A toy robot's arm must stay at any angle in which a child leaves it. Something in the shoulder has to supply the friction.

- The arm's plastic peg is 12 mm across and turns through 155 degrees. It ends in a fixed flange at least 20 mm across.
- Round the peg, against the flange, is a pocket 3.1 mm long. Six ribs in the body, 1.8 mm thick, form its outer wall, 16.1 mm across.
- The body closes round the peg in two halves, after the part is in place.
- The arm with what it holds needs up to 0.03 N m to stay up; a child should turn it with 0.3 N m or less.
- The grip mustn't fade as the plastic wears.
- Two a toy, 200,000 a year.

Friction from plastic squeezed on plastic fades as soon as it wears by a tenth of a millimetre. Rubber has enough travel to take that up, so a moulded rubber ring fills the pocket.

The space between peg and ribs is (16.1 − 12)/2 = 2.05 mm. The ring is 2.5 mm thick, so it is squeezed by about a fifth. Its bore is 11.8 mm, slightly tight on the peg. It is 2.6 mm wide with 0.6 mm corners: its section of 6.2 mm² fits into the pocket's 6.4 mm², so the body's halves can close on it.

A closed ring would have to stretch from 12 to 20 mm over the flange. A 1.5 mm gap lets it open round the peg instead. I estimate the friction at about 0.2 N m, between the two limits. It depends on the rubber and on the ribs' contact, so it has to be tested.

CAD program (FreeCAD, mm):

```python
"""Friction ring. Split, so that it opens round the peg's neck and needn't pass its flange."""

import FreeCAD as App
import Part
from FreeCAD import Vector

PEG_D = 12
RING_T = 2.5
RING_W = 2.6
RING_GAP = 1.5
RING_SQUEEZE = (0.1, 0.35)

bore = PEG_D - 2 * RING_SQUEEZE[0]
base = Vector(0, 0, -RING_W / 2)
ring = Part.makeCylinder(bore / 2 + RING_T, RING_W, base)
ring = ring.cut(Part.makeCylinder(bore / 2, RING_W, base))
ring = ring.makeFillet(0.6, [e for e in ring.Edges if isinstance(e.Curve, Part.Circle)])
ring = ring.cut(Part.makeBox(PEG_D, RING_GAP, 2 * RING_W, Vector(0, -RING_GAP / 2, -RING_W)))

result = ring
Part.show(result)
```
